A drone's speed controller sits between the motor and the clamp on its arm. Its housing must pass the motor's load, cool the controller and keep rain out.
- Datum: the motor's axis, on the 1 mm cover plate that closes the housing's open side. "Inward" is toward the craft.
- Four M3 x 22 screws, 30 mm apart along the arm and 36 mm across, pass 5 mm of clamp and cover, then the housing, and need 4 mm or more in the motor.
- The motor seats on a 50 mm pad. From 3.5 mm above its seat it is 72 mm across.
- The controller reaches from 55 mm inward to 29 mm outward, is 20.5 mm wide and 8.5 mm high, with its transistors on top.
- The motor's plug in its rubber sleeve, 22 x 9 mm, enters 20 mm inward, long side across the arm.
- Two M2.5 cover screws, 54 mm inward, 16 mm to each side.
- Thrust 116 N, torque up to 3.3 N m; 24 A in hover, 45 A at full thrust.
- Room: 65 mm inward, 35 mm outward, 45 mm wide. 320 a year.

The housing is the heat sink, so it is milled from solid 6061, and the transistors lie against its 2.5 mm roof. A height of 12 mm leaves 9.5 mm inside, 1 mm more than the controller needs, and gives the motor screws 5 mm of thread.

The outline is 92 x 42 mm. Bosses 8 mm wide stand round the four motor screws, so thrust and clamping force go through solid metal, with 28 mm left between them for the board.

Under the motor there is no room for fins. They stand on the inward end, in the rotor's wash, and start 40 mm from the axis, 4 mm clear of the motor. Five slots, 4 mm wide and 7 mm deep, leave six fins 19 mm long. The heat at full thrust has to be measured.

The plug's window is 21.5 x 8.5 mm, which squeezes the rubber sleeve by 0.25 mm all round and seals the roof. All corners in the pocket are round enough for a 7 mm cutter.

The part in FreeCAD (millimetres):

```python
"""Controller case. The controller's heat sink, between clamp and motor, with fins in the rotor's wash. With controller and cover it is one module, sealed only while the motor's plug and sleeve fill the roof's window; the four motor screws free it and the motor."""

import math
import FreeCAD as App
import Part
from FreeCAD import Vector

CLEAR = {2.5: 2.9, 3: 3.4, 4: 4.5, 8: 9}  # clearance holes for M2.5 to M8; every screw that stays in metal is set with thread locker
CLAMP_L = 66
MOUNT_PITCH = (30, 36)
CASE_L = 92
CASE_W = 42
CASE_H = 12
CASE_WALL = 2.5
CASE_R = 4
CASE_X = (CLAMP_L - CASE_L) / 2
FIN_L, FIN_H, FIN_PITCH, FIN_GAP, FIN_GAPS = 19, 7, 7, 4, 5
POCKET_R, BOSS_W, COVER_SCREW, COVER_THREAD = 3.5, 8, (-54, 16), 6.5
PHASE_X = -20
PHASE_PLUG = (19, 6, 4)
SLEEVE_T, SLEEVE_SQUEEZE = 1.5, 0.25  # the plug floats in a rubber sleeve, which seals in the case's roof
MOUNT_HOLES = [(x * MOUNT_PITCH[0] / 2, y * MOUNT_PITCH[1] / 2) for x in (-1, 1) for y in (-1, 1)]
COVER_HOLES = [(COVER_SCREW[0], side * COVER_SCREW[1]) for side in (-1, 1)]


def case_block(height):
    block = Part.makeBox(CASE_L, CASE_W, height, Vector(CASE_X - CASE_L / 2, -CASE_W / 2, 0))
    corners = [e for e in block.Edges if e.BoundBox.ZLength > height / 2]
    return block.makeFillet(CASE_R, corners)


def case_pocket(height):
    """The controller's room, narrowed between the motor screws."""
    left = CASE_X - CASE_L / 2 + CASE_WALL
    right = CASE_X + CASE_L / 2 - CASE_WALL
    round_y = CASE_W / 2 - CASE_WALL - POCKET_R
    boss_r = BOSS_W / 2
    reach = boss_r + POCKET_R
    west, north, east = Vector(-1, 0, 0), Vector(0, 1, 0), Vector(1, 0, 0)

    # arcs of the half at +y, from left to right: centre, radius, directions to start and end
    boss = Vector(COVER_SCREW[0], COVER_SCREW[1], 0)
    x = left + POCKET_R
    a = Vector(x, boss.y - math.sqrt(reach**2 - (x - boss.x) ** 2), 0)
    b = Vector(boss.x + math.sqrt(reach**2 - (round_y - boss.y) ** 2), round_y, 0)
    arcs = [(a, POCKET_R, west, boss - a), (boss, boss_r, a - boss, b - boss), (b, POCKET_R, boss - b, north)]
    for side in (-1, 1):
        boss = Vector(side * MOUNT_PITCH[0] / 2, MOUNT_PITCH[1] / 2, 0)
        dx = math.sqrt(reach**2 - (round_y - boss.y) ** 2)
        a = Vector(boss.x - dx, round_y, 0)
        b = Vector(boss.x + dx, round_y, 0)
        arcs += [(a, POCKET_R, north, boss - a), (boss, boss_r, a - boss, b - boss), (b, POCKET_R, boss - b, north)]
    arcs.append((Vector(right - POCKET_R, round_y, 0), POCKET_R, north, east))

    first = Vector(left, 0, 0)
    last = Vector(right, 0, 0)
    edges = []
    point = first
    for centre, radius, start, end in arcs:
        u = Vector(start).normalize()
        v = Vector(end).normalize()
        p1 = centre + u * radius
        p2 = centre + (u + v).normalize() * radius
        p3 = centre + Vector(v) * radius
        if point.distanceToPoint(p1) > 1e-6:
            edges.append(Part.LineSegment(point, p1).toShape())
        edges.append(Part.Arc(p1, p2, p3).toShape())
        point = p3
    edges.append(Part.LineSegment(point, last).toShape())
    edges.append(Part.LineSegment(last, first).toShape())

    half = Part.Face(Part.Wire(edges)).extrude(Vector(0, 0, height))
    return half.fuse(half.mirror(Vector(0, 0, 0), Vector(0, 1, 0))).removeSplitter()


def phase_outline(grow=0):
    """The motor's plug, or that much round it."""
    r = PHASE_PLUG[1] / 2 + grow
    end = PHASE_PLUG[0] / 2 + grow
    y = end - r
    x1, x2 = PHASE_X - r, PHASE_X + r
    return Part.Face(Part.Wire([
        Part.LineSegment(Vector(x2, -y, 0), Vector(x2, y, 0)).toShape(),
        Part.Arc(Vector(x2, y, 0), Vector(PHASE_X, end, 0), Vector(x1, y, 0)).toShape(),
        Part.LineSegment(Vector(x1, y, 0), Vector(x1, -y, 0)).toShape(),
        Part.Arc(Vector(x1, -y, 0), Vector(PHASE_X, -end, 0), Vector(x2, -y, 0)).toShape(),
    ]))


FIN_END = CASE_X - CASE_L / 2 + FIN_L

case = case_block(CASE_H + FIN_H)
case = case.cut(Part.makeBox(CASE_L, CASE_W, FIN_H, Vector(FIN_END, -CASE_W / 2, CASE_H)))
for i in range(FIN_GAPS):
    y = (i - (FIN_GAPS - 1) / 2) * FIN_PITCH
    case = case.cut(Part.makeBox(2 * FIN_L, FIN_GAP, FIN_H, Vector(FIN_END - FIN_L, y - FIN_GAP / 2, CASE_H)))
case = case.cut(case_pocket(CASE_H - CASE_WALL))
for x, y in MOUNT_HOLES:
    case = case.cut(Part.makeCylinder(CLEAR[3] / 2, CASE_H, Vector(x, y, 0)))
case = case.cut(phase_outline(SLEEVE_T - SLEEVE_SQUEEZE).extrude(Vector(0, 0, CASE_H)))
for x, y in COVER_HOLES:
    case = case.cut(Part.makeCylinder(1.25, COVER_THREAD + 1.5, Vector(x, y, 0)))

result = case.removeSplitter()
Part.show(result)
```
